- Sets how far a camera lens's optical barrel stands from its carrier, so that infinity falls on the film.
- Focus scatters by about 0.3 mm either way from lens to lens. The spacing is found on a collimator during assembly.
- The piece is clamped between two flat faces: the barrel's shoulder, flat out to 28.36 mm diameter, and a web at the bottom of the carrier's 29 mm bore.
- The barrel's 19 mm tail passes through the middle.
- A 2 mm locating pin crosses the gap, 12 mm off the axis.
- Neighbouring pieces allow a gap of 1.1 to 2.1 mm.
- Dry and enclosed; clamping load only.
- 1,500 a year, each fitted to its own lens.

Each lens needs its own thickness, so this is the plainest ring that can be trimmed at the bench: brass tube, turned and parted, then faced to the collimator's reading.

A nominal 1.6 mm sits in the middle of the permitted gap. The 0.5 mm either way covers the expected 0.3 mm, and even the thinnest ring can still be held in a step collet. But facing only takes metal off: a ring parted at 1.6 mm would be up to 0.3 mm too thin for lenses that need more than the nominal. So the blanks are parted at 2.2 mm, which leaves 0.1 mm to face off even for the widest gap. The model below is the blank; a nominal lens has 0.6 mm faced off it.

The ring lies outside the locating pin. The pin reaches 13 mm radius and the bore is 26.6 mm, which leaves 0.3 mm. That also gives the barrel the widest base on offer, so a small error in parallelism tilts the glass least. The 28.6 mm outside drops into the 29 mm bore with 0.2 mm all round. It needn't centre anything, because only its two faces work.

CAD program (CadQuery, mm):

```python
"""Focus shim."""

import cadquery as cq

SHIM_D, SHIM_BORE, SHIM_T = 28.6, 26.6, 2.2  # the blank; sets the glass at infinity once faced for each lens, to between 1.1 and 2.1

shim = cq.Workplane("XY").circle(SHIM_D / 2).circle(SHIM_BORE / 2).extrude(SHIM_T)

result = shim
```
